The right wall of a wooden drawer also serves as its slide. Measure x rearwards from the wall's front end, heights from its lower edge.

- Drawer front: a tongue enters the inner face by 4.5 mm, x 6 to 18. Top edges are flush, at 68.75 mm.
- Drawer back: 12 mm thick, centred at x 261, also enters 4.5 mm.
- Drawer bottom: 4 mm thick, underside at 6 mm, enters 3.5 mm.
- The case wall is 9.75 mm outside the inner face; the case's back is at x 305.
- The lower edge runs on plastic tape, on a rail whose front is at x −4. Upper tape is at 69.5 mm.
- Travel 190 mm. Fully open, the wall carries 22 N down on the rail and 7 N up at its tail.
- The drawer is slid in from the front.
- Humidity 30 to 75 %; 2,000 a year.

Only 0.75 mm separates the top edge from the upper tape. A solid wall this high could swell by that much or more, so it is 9 mm plywood, waxed to slide. The thickness leaves 0.75 mm of play beside the case wall.

The wall is 304 mm long. It runs 37 mm past the drawer back and stops 1 mm short of the case's back. Those 37 mm matter when the drawer is open: 115 mm still lies between the rail's front and the tail's chamfer, which keeps the forces on the tape low.

The tail is chamfered 3 mm above, below and outside, to find its way into the case. Both housings are 12.2 mm wide and 4.5 deep, half the thickness. The groove for the bottom is 4.2 mm wide, 4 deep and runs right through, so the bottom can slide in from behind. Everything is sawn and routed.

The part in OpenSCAD (millimetres):

```openscad
// Right drawer side.

$fn = 96;

DEPTH = 330;
BOARD = 15;  // veneered plywood, calibrated to 0.2, and the beech rails
THIN = 4;  // plywood of back and drawer bottom
FIT = 0.2;
DECK_Z = 406;
BACK_INSET = 9;
RAIL_Z = 321;
RAIL_W = 45;
RAIL_SETBACK = 8;
GLIDE_T = 0.25;
STROKE = 190;
GAP = 1;  // over and under the front, and behind the sides
FRONT_T = 22;
WALL_T = 9;  // the sides are plywood, which doesn't swell against the deck
REAR_T = 12;
// corner joints
LOCK_LIP = 4;
LOCK_SLOT = 6;
HOUSING = 4.5;
LEAD_IN = 3;  // chamfer on the tails of the sides
BOTTOM_UP = 6;
BOTTOM_GROOVE = 4;
BLOCK_W = 40;
BLOCK_MARGIN = 10;
FRONT_X = -DEPTH / 2;
REAR_X = DEPTH / 2;
GROOVE_W = THIN + FIT;
BACK_X = REAR_X - BACK_INSET - THIN;
FRONT_RAIL_X = FRONT_X + RAIL_SETBACK;
REAR_RAIL_X = FRONT_RAIL_X + RAIL_W + STROKE + BLOCK_W;  // the stop block travels from rail to rail
TRACK_Z = RAIL_Z + BOARD;
DRAWER_Z = TRACK_Z + GLIDE_T;
RIM_Z = DECK_Z - GAP;  // the drawer's front and sides are flush here
WALL_H = RIM_Z - DRAWER_Z;
LOCK_TONGUE = FRONT_T - LOCK_LIP - LOCK_SLOT;
WALL_X = FRONT_RAIL_X + LOCK_LIP;
WALL_L = BACK_X - GAP - WALL_X;  // the sides run on past the drawer back, and guide the open drawer
REAR_MID_X = REAR_RAIL_X - BLOCK_MARGIN;
HOUSINGS = [
    [LOCK_SLOT + LOCK_TONGUE / 2, LOCK_TONGUE + FIT],
    [REAR_MID_X - WALL_X, REAR_T + FIT]
];  // middle, width
hand = 1;
eps = 0.01;

module blank() {
    hull() {
        cube([WALL_L - LEAD_IN, WALL_H, WALL_T]);
        // above, below and outside
        translate([0, LEAD_IN, 0])
            cube([WALL_L, WALL_H - 2 * LEAD_IN, WALL_T - LEAD_IN]);
    }
}

module wall() {
    difference() {
        blank();
        for (h = HOUSINGS)
            translate([h[0], WALL_H / 2, 0])
                cube([h[1], WALL_H + 2 * eps, 2 * HOUSING], center = true);
        translate([WALL_L / 2, BOTTOM_UP + THIN / 2, 0])
            cube([WALL_L + 2 * eps, GROOVE_W, 2 * BOTTOM_GROOVE], center = true);
    }
}

mirror([0, 0, hand < 0 ? 1 : 0])
    wall();
```
